Liquid tank for a crop-spraying drone: 10 litres, lifted out upward with one gloved hand at each refill. Datum: mid-width and mid-height of the two body beams, y to the nose, mm. It rests on the beams' tops at z 25, between inner faces at x ±96, ahead of a wall at y -100.5. A cover slopes from y 85, z 35 to y 153, z 145. Folded blades leave x ±145. Below the beams, stay behind y 35 and above z -320. At y -10 each beam has a guide key 8 deep, 31 wide and 48 high; below the right one a pawl, 14 wide with its tip at z -60, must hold the tank down. Welded on: a valve head under (0, 54, 25) and an outlet boss with a 17 mm pilot, low on the front at x -45. The cap fits a 78 mm neck, pitch 5; a strainer with a 71 mm rim hangs inside. Pesticide, sun, 0.05 bar. 3,000 a year.

A closed vessel with a hollow handle, at 3,000 a year, suits rotational moulding: the tool is cheap, and parted through neck and handle it gives both the body's 3 mm wall. HDPE stands the chemicals and can be welded to the outlet parts.

The sump is 190 mm wide, which leaves 1 mm a side between the beams, and it reaches down to z -294. It holds about 194 cm² x 31.6 cm = 6.1 litres. The crown widens above the beams, carries the weight on them and holds the rest.

Grooves in both flanks run on the guide keys. On the right a 20 x 18 mm pocket, 5 mm deep, gives the pawl a flat ledge.

The handle leaves 93 x 44 mm for a glove. The neck leans 20 degrees forward, away from it. Moulding leaves the neck's inside rough, so it is bored to 72 mm, 18.5 mm deep, as a seat for the strainer.

CAD program (FreeCAD, mm):

```python
"""Tank."""

import math
import FreeCAD as App
import Part
from FreeCAD import Vector

X, Y, Z = Vector(1, 0, 0), Vector(0, 1, 0), Vector(0, 0, 1)
BEAM_H = 50
BEAM_TOP = BEAM_H / 2
DRILL_POINT = 59
TANK_WALL, TANK_R, TANK_COVE, SUMP_Z = 3, 8, 2, -294
GUIDE_Y = -10
GROOVE_X = 87
CATCH_TIP = 60
CATCH_POCKET = (20, 18, 5)
SUMP_PLAN = [(0, -88.5), (78, -86), (95, -72), (95, GUIDE_Y - 22), (GROOVE_X, GUIDE_Y - 12), (GROOVE_X, GUIDE_Y + 12), (98, GUIDE_Y + 26), (78, 28.5), (0, 31)]
CROWN_FACETS = [((0, 0, BEAM_TOP), (0, 0, -1)), ((0, -99.5, 0), (0.03, -1, 0)), ((134, -80, 57), (1, -1, 0.45)),
                ((135, 0, 57), (1, 0, -0.15)), ((135, 0, 57), (1, 0, 0.52)),
                ((0, 14, 173), (0.1, 0.36, 1)), ((0, 124, 130), (0.03, 1, 0)), ((0, 78, BEAM_TOP), (0.03, 1, -0.5)),
                ((134, 52, 57), (1, 1, 0.1))]
CROWN_STEP = [((0, 0, 143), (0.1, 0, 1)), ((0, 4, 143), (0.1, -1, 0.6))]  # the shelf under the handle, and its rise to the neck
PANEL = [(-66, 16), (26, 12), (56, 62), (26, 80), (-62, 72)]  # on the crown's flank: along it, up it
HANDLE, HANDLE_PATH = (24, 18), [(-86, 125), (-86, 196), (25, 196), (25, 150)]  # it leaves the hand 93 by 44
NECK = App.Placement(Vector(0, 78, 150), App.Rotation(X, -20))
NECK_D, NECK_ROOT_D, NECK_STEP, NECK_H, NECK_PITCH = 78, 72, 6, 28, 5
NECK_RIDGE = 1.9
NECK_THREAD_Z = 13.5
NECK_SEAT = 9.5
BOSS_X = -45
BOSS_Z = SUMP_Z + 20
BOSS_PILOT = 17


def whole(half):
    """A symmetric outline from its right half."""
    return half + [(-x, y) for x, y in reversed(half) if x]


def corner(before, at, after, radius, inset=0):
    """The start, middle and end of the arc that rounds a corner; inset moves it to the left of the path."""
    a, b = (before - at).normalize(), (after - at).normalize()
    half = a.getAngle(b) / 2
    middle = (a + b).normalize()
    centre = at + middle * (radius / math.sin(half))
    reach = radius / math.tan(half)
    scale = 1 - inset / radius if a.cross(b).z < 0 else 1 + inset / radius
    return [centre + (p - centre) * scale for p in (at + a * reach, centre - middle * radius, at + b * reach)]


def outline(points, radius, inset=0, z=0):
    """A closed wire through the points (counterclockwise), with its corners rounded and then set in."""
    points = [Vector(x, y, z) for x, y in points]
    arcs = [corner(before, at, after, radius, inset)
            for before, at, after in zip(points[-1:] + points[:-1], points, points[1:] + points[:1])]
    edges = []
    for arc, following in zip(arcs, arcs[1:] + arcs[:1]):
        edges += [Part.Arc(*arc).toShape(), Part.makeLine(arc[2], following[0])]
    return Part.Wire(edges)


def prism(points, radius, start, end, draft, placement):
    """A rounded outline taken from one height over the plane to another; it narrows as it goes."""
    narrower = abs(end - start) * math.tan(math.radians(draft))
    wires = [outline(points, radius, 0, start), outline(points, radius, narrower, end)]
    return Part.makeLoft(wires, True, True).transformed(placement.toMatrix())


def turned(profile):
    """A profile of (radius, height) points revolved about z."""
    wire = Part.makePolygon([Vector(r, 0, z) for r, z in profile + profile[:1]])
    return Part.Face(wire).revolve(Vector(0, 0, 0), Z, 360)


def both_sides(planes):
    """Each plane, and its mirror image if it leans sideways."""
    return planes + [((-at[0], at[1], at[2]), (-way[0], way[1], way[2])) for at, way in planes if way[0]]


def faceted(planes, radius, inset=0):
    """A symmetric body under flat facets with rounded creases; inset gives the room inside its wall."""
    core = Part.makeBox(800, 800, 400, Vector(-400, -400, 0))
    for at, way in both_sides(planes):
        way = Vector(*way).normalize()
        placement = App.Placement(Vector(*at) - way * radius, App.Rotation(Z, way))
        beyond = Part.makeBox(2000, 2000, 2000, Vector(-1000, -1000, 0))
        core = core.cut(beyond.transformed(placement.toMatrix()))
    rounded = core.Solids[0].makeOffsetShape(radius - inset, 1e-4, inter=True, join=0)
    return Part.makeSolid(rounded.Shells[0])


def joined(body, part, cove):
    """Two solids made one, with a cove along the edges where they meet."""
    both = body.fuse(part).removeSplitter().Solids[0]
    old = Part.makeCompound([e for e in body.Edges + part.Edges if not e.Degenerated])
    seam = []
    for e in both.Edges:
        if e.Degenerated:
            continue
        point = e.valueAt(e.FirstParameter + 0.4 * (e.LastParameter - e.FirstParameter))
        if Part.Vertex(point).distToShape(old)[0] > 1e-3:
            seam.append(e)
    return both.makeFillet(cove, seam).Solids[0]


def thread_turns(lead, foot, tip, land, start, turns, starts=1, angle=37):
    """The turns of a coarse thread with 30 degree flanks, from the radius foot to a land at the radius tip."""
    wide = land / 2 + abs(tip - foot) * math.tan(math.radians(30))
    points = [(foot, -wide), (tip, -land / 2), (tip, land / 2), (foot, wide), (foot, -wide)]
    profile = Part.makePolygon([Vector(r, 0, z) for r, z in points])
    turn = Part.Wire(Part.makeHelix(lead, lead, foot)).makePipeShell([profile], True, True)
    return [turn.transformed(App.Placement(Vector(0, 0, start + k * lead), App.Rotation(Z, angle + 360 * n / starts)).toMatrix())
            for k in range(turns) for n in range(starts)]


def handle(inset=0):
    """The grip, an oval swept along its path."""
    a, b, c, d = [Vector(0, y, z) for y, z in HANDLE_PATH]
    first, second = corner(a, b, c, 16), corner(b, c, d, 16)
    grip = Part.Wire([
        Part.makeLine(a, first[0]),
        Part.Arc(*first).toShape(),
        Part.makeLine(first[2], second[0]),
        Part.Arc(*second).toShape(),
        Part.makeLine(second[2], d),
    ])
    oval = Part.Ellipse(a + X * (HANDLE[0] / 2 - inset), a + Y * (HANDLE[1] / 2 - inset), a)
    return grip.makePipeShell([Part.Wire([oval.toShape()])], True, False)


def tank_body(inset=0, neck=NECK_H):
    """The tank's outside, or with inset the room in it."""
    bottom = SUMP_Z + inset
    plan = Part.Face(outline(whole(SUMP_PLAN), TANK_R + 2, inset, bottom))
    body = plan.extrude(Vector(0, 0, BEAM_TOP + 20 - bottom))
    body = body.makeFillet(TANK_R - inset, [e for e in body.Edges if e.CenterOfMass.z < bottom + 0.01]).Solids[0]

    shelf, rise = [faceted([*CROWN_FACETS, top], TANK_R, inset) for top in CROWN_STEP]
    crown = shelf.fuse(rise).removeSplitter().Solids[0]
    body = joined(body, crown, TANK_COVE + inset)

    for at, way in both_sides([CROWN_FACETS[4]]):
        side = 1 if way[0] > 0 else -1
        along, out = Y * side, Vector(*way)
        flank = App.Placement(Vector(*at), App.Rotation(along, out.cross(along), out, "ZXY"))
        points = [(side * x, y) for x, y in PANEL[::side]]
        body = body.cut(prism(points, 12, 1 - inset * math.sqrt(2) + 4, -4 - inset, 45, flank)).Solids[0]

    wide, high, deep = CATCH_POCKET
    y, z = GUIDE_Y, high / 2 - CATCH_TIP - 0.8
    w, h = wide / 2 + inset, high / 2 + inset
    groove = App.Placement(Vector(GROOVE_X, 0, 0), App.Rotation(Y, Z, X, "ZXY"))
    pocket = prism([(y - w, z - h), (y + w, z - h), (y + w, z + h), (y - w, z + h)], 3 + inset, 4, -deep - inset, 2, groove)
    ledge = GROOVE_X - deep - inset  # its floor is the ledge for the latch
    pocket = pocket.makeFillet(1 + inset, [e for e in pocket.Edges if e.CenterOfMass.x < ledge + 0.01])
    body = body.cut(pocket).Solids[0]

    body = joined(body, handle(inset), TANK_COVE + inset)

    low, high, step = NECK_ROOT_D / 2 - inset, NECK_D / 2 - inset, NECK_STEP + inset * math.tan(math.pi / 8)
    shoulder = [(high, step + high - low)]
    if inset:  # the mouth is drilled down to its seat, and the drill's point breaks into the shoulder
        slope = math.tan(math.radians(DRILL_POINT))
        meet = (step + high - low - slope * NECK_SEAT) / (1 - slope)
        shoulder = [(low + meet - step, meet), (high, NECK_SEAT)]
    throat = turned([(0, -12), (low, -12), (low, step), *shoulder, (high, neck), (0, neck)])
    body = joined(body, throat.transformed(NECK.toMatrix()), TANK_COVE + inset)
    if not inset:
        for turn in thread_turns(NECK_PITCH, high - 0.3, high + NECK_RIDGE, 1, NECK_THREAD_Z, 2):
            body = body.fuse(turn.transformed(NECK.toMatrix())).Solids[0]
    return body


SUMP_FRONT = Vector(SUMP_PLAN[-1][0] + SUMP_PLAN[-2][0], SUMP_PLAN[-1][1] - SUMP_PLAN[-2][1], 0)
TANK_PORT = Vector(*SUMP_PLAN[-1], BOSS_Z) + SUMP_FRONT * (BOSS_X / SUMP_FRONT.x)
PORT_WAY = SUMP_FRONT.cross(Z).normalize()
TANK_HOLE = Part.makeCylinder(BOSS_PILOT / 2, TANK_WALL + 2, TANK_PORT - PORT_WAY, PORT_WAY)

tank = tank_body()
tank = tank.cut(tank_body(TANK_WALL, NECK_H + 1))
tank = tank.cut(TANK_HOLE)

result = tank
Part.show(result)
```
